A small plate carries the backup battery socket on top of a motor's encoder cover and presses a gasket round the opening below it.

Take the socket's centre as datum. The opening in the cover is 12 mm across. Two M3 screws with 6 mm washers sit on one diagonal, 7.25 mm off centre each way. The gasket is 1 mm nitrile, to be squeezed to 0.8 mm.

The socket has a neck of 8.8 x 3.8 mm with rounded ends. It snaps in from above, and its barbs catch 1.52 mm below its foot. A bead of epoxy under the plate then shuts the gap round the neck. Over the socket goes a rubber cap with a foot of 18.6 x 10.6 mm, also round-ended, which must lie flat on the plate and clear of the washers. To one side, another connector's flange begins 13.25 mm from the centre.

Coolant reaches it, and people push plugs into the socket by hand. 12,000 a year.

The barbs leave 1.52 mm for the plate and its paint. In DC01 steel a 1.4 mm sheet is stiff enough to bridge a 12 mm opening and to press the gasket evenly from only two screws. The plate is pierced, blanked, deburred and then painted against the coolant. The paint adds 0.03 mm on each face: a 1.52 mm sheet would come to 1.58 mm, and the barbs would fall 0.06 mm short of catching. The 1.4 mm sheet, held within 0.05 mm, is 1.51 mm at most when painted. That costs about a fifth of the stiffness, which so short a span can spare. At its thinnest it leaves the barbs 0.11 mm of play, which the epoxy takes up.

It is 21 mm square. The washers then lie 0.25 mm inside the edges, and 2.75 mm remain to the neighbouring flange.

The 9 x 4 mm slot gives the neck 0.1 mm all round. I turn it by 45°, along the diagonal that has no screws. Set parallel to an edge, the cap's foot would run onto the washers by about 0.35 mm; turned, it clears them by almost 2 mm.

The screw holes are 3.2 mm, with 1.65 mm of metal to the edge, 0.25 mm more than the sheet's thickness, so they pierce cleanly. The corners are rounded by 2.5 mm.

CAD program (build123d, mm):

```python
"""Cap plate."""

import math
from build123d import *

CLEAR = {2.5: 2.7, 3: 3.2, 4: 4.5, 5: 5.5}
CAP_PLATE_W = 21
CAP_SHEET = 1.4  # before painting; the socket's barbs catch at 1.52
CAP_HOLES = 14.5
CAP_ANGLE = 45
BACKUP_NECK = (9, 4)


def quarters(x, y):
    return [(x, y), (-y, x), (-x, -y), (y, -x)]


def corners(across, along):
    return [(x * across / 2, y * along / 2) for x, y in quarters(1, 1)]


def outline(points, plane=Plane.XY):
    """A closed outline through (u, v) or (u, v, corner radius)."""
    with BuildSketch(plane) as sketch:
        Polygon(*[p[:2] for p in points], align=None)
        for radius in {p[2] for p in points if len(p) == 3}:
            rounded = [p[:2] for p in points if p[2:] == (radius,)]
            fillet(sketch.vertices().filter_by(lambda v: any(math.dist((v.X, v.Y), p) < 1e-4 for p in rounded)), radius)
    return sketch.sketch


CAP_PLATE_OUTLINE = [(x, y, 2.5) for x, y in corners(CAP_PLATE_W, CAP_PLATE_W)]
CAP_PLATE_HOLES = [(-CAP_HOLES / 2, CAP_HOLES / 2), (CAP_HOLES / 2, -CAP_HOLES / 2)]

with BuildPart() as plate:
    extrude(outline(CAP_PLATE_OUTLINE), CAP_SHEET)
    with Locations(*CAP_PLATE_HOLES):
        Hole(CLEAR[3] / 2)
    with BuildSketch():
        SlotOverall(*BACKUP_NECK, rotation=CAP_ANGLE)
    extrude(amount=CAP_SHEET, mode=Mode.SUBTRACT)

result = plate.part
```
